- One of two supports that hold a torpedo-shaped vehicle on a table or a boat's deck.
- Hull: 175 mm across, painted. It is lowered in and lifted straight out by two people.
- The vehicle's lowest fin reaches 167 below the hull's axis and must hang at least 20 clear of the table.
- Foot: a flat plate, 10 thick and 200 wide, with two slots of 30.4 x 10.4, centred 60 either side of the middle.
- Load: 210 N at rest.
- Wet with salt water at times.
- 24 a year.

The load is light, and salt water rules out plain steel. Acrylic 10 mm thick doesn't corrode, and the laser leaves its edge smooth enough for a painted hull. Outline, hollow and tenons come from one cut.

I set the hull's axis 195 above the table, so the fin hangs 28 clear. The hollow's radius is 87.9, 0.4 more than the hull's, and its centre is 0.4 higher. The hull then rests at the bottom and can't wedge the two horns apart, which would split a brittle plastic.

The horns end 10 below the axis, so they steady the hull and still let it rise straight out. Their tips are rounded by 5. With 200 of width they are about 13 thick at the top.

Two tenons, 30 wide and 10 long, fill the foot's slots with 0.4 of room for cement. Across the sheet that room depends on its true thickness: extruded acrylic sold as 10 may measure 9.5 to 10.5, and cast sheet strays further, so a thick one won't enter the 10.4 slot. Measure the sheet before it is cut, and take one of 9.8 to 10.2.

The model, in FreeCAD:

```python
"""Cradle upright."""

import FreeCAD as App
import Part
from FreeCAD import Vector

HULL_R = 87.5
AXIS_Z = 195
CUT_GAP = 0.4
CRADLE_W = 200
CRADLE_T = 10
HORN_DROP = 10
TENON_W, TENON_Y = 30, 60

horn_top = AXIS_Z - HORN_DROP
upright = Part.makeBox(CRADLE_W, horn_top - CRADLE_T, CRADLE_T, Vector(-CRADLE_W / 2, CRADLE_T, 0))

# a little wide, so that the hull can't wedge the horns apart
hull = Part.makeCylinder(HULL_R + CUT_GAP, CRADLE_T + 2, Vector(0, AXIS_Z + CUT_GAP, -1))
upright = upright.cut(hull)

# the edges through the thickness at the tops of the horns
horn_edges = [
    e for e in upright.Edges
    if abs(e.CenterOfMass.y - horn_top) < 0.001 and abs(e.CenterOfMass.z - CRADLE_T / 2) < 0.001
]
upright = upright.makeFillet(5, horn_edges)

tenons = [
    Part.makeBox(TENON_W, CRADLE_T, CRADLE_T, Vector(x - TENON_W / 2, 0, 0))
    for x in (-TENON_Y, TENON_Y)
]
upright = upright.multiFuse(tenons).removeSplitter()

result = upright
Part.show(result)
```
